This piece closes the lower end of a telescope's declination housing and carries the counterweight arm. Datum is the shaft's axis, at the housing's end face.

The housing's end is 206 mm wide, with a flat side at x = -82 and a round back of 103 mm radius about x = -15. It has four M8 threads at x, y = ±57. A turning shaft and its 105 mm nut stand 19 mm out of it, and cables leave the shaft's 50 mm bore.

The arm begins with a flange 146 mm across. It has a spigot 70 mm across and 4 mm high, and four M8 threads on a 102 mm circle at 45°, open toward the housing. A 60 mm bore runs into it through the spigot, and the cables go in there and out of the arm's side. With the arm level it pulls with 850 N and bends the joint with about 320 N m. It lives outdoors; we make 30 a year.

The arm's threads face the housing, so its screws must go in from inside the plate, before the plate goes on. That makes it a deep cup, milled from aluminium plate in two set-ups and anodised.

It is 47 mm thick overall. A 124 mm pocket, 32 mm deep, leaves 13 mm between the turning shaft's end and the floor, which the cables cross straight into the arm's bore. The 15 mm floor holds the arm's four screws, with heads sunk 8.5 mm. At 320 N m over their 72 mm spacing each takes about 2.2 kN, which an M8 bears easily.

The outer four screws enter from below, just beside the arm's flange. Their heads are sunk 18 mm, so 29 mm of metal is clamped. A 70.1 mm bore centres the arm on its spigot, and the outline follows the housing.

The part in OpenSCAD (millimetres):

```openscad
// End plate. z = 0 is its outer face, where the arm's flange seats; the housing's end face, the brief's datum, lies at z = 47.

$fn = 192;

// M8 screws
CLEAR = 9;
COUNTERBORE = 15;

HOUSING = [164, 206];
HOUSING_ROUND = 15;  // the centre of its round back, from the axis toward its flat base
HOUSING_CORNER = 12;
HOUSING_BORE = 124;
HOUSING_SCREWS = [114, 114];
END_T = 47;
END_FLOOR = 15;
CONE_SCREW_R = 51;
END_GRIP = 29;
eps = 0.01;

// A round back on a flat base, which lies toward -x.
module housing_outline() {
    r = HOUSING[1] / 2;
    hull() {
        translate([-HOUSING_ROUND, 0])
            intersection() {
                circle(r);
                translate([0, -r]) square([r, 2 * r]);
            }
        for (j = [-1, 1])
            translate([-HOUSING[0] / 2 + HOUSING_CORNER, j * (r - HOUSING_CORNER)])
                circle(HOUSING_CORNER);
    }
}

// A screw hole that enters at the origin and points along +z.
module counterbored(depth, head) {
    translate([0, 0, -eps]) cylinder(d = COUNTERBORE, h = head + eps);
    translate([0, 0, -eps]) cylinder(d = CLEAR, h = depth + 2 * eps);
}

module bore() {
    rotate_extrude()
        polygon([
            [0, -eps],
            [35.55, -eps],
            [35.55, 0],
            [35.05, 0.5],
            [35.05, END_FLOOR],
            [HOUSING_BORE / 2, END_FLOOR],
            [HOUSING_BORE / 2, END_T + eps],
            [0, END_T + eps]
        ]);
}

difference() {
    linear_extrude(END_T) housing_outline();

    bore();

    for (i = [-1, 1], j = [-1, 1])
        translate([i * HOUSING_SCREWS[0] / 2, j * HOUSING_SCREWS[1] / 2, 0])
            counterbored(END_T, END_T - END_GRIP);

    for (a = [45 : 90 : 315])
        rotate([0, 0, a])
            translate([CONE_SCREW_R, 0, END_FLOOR])
                mirror([0, 0, 1])
                    counterbored(END_FLOOR, 8.5);
}
```
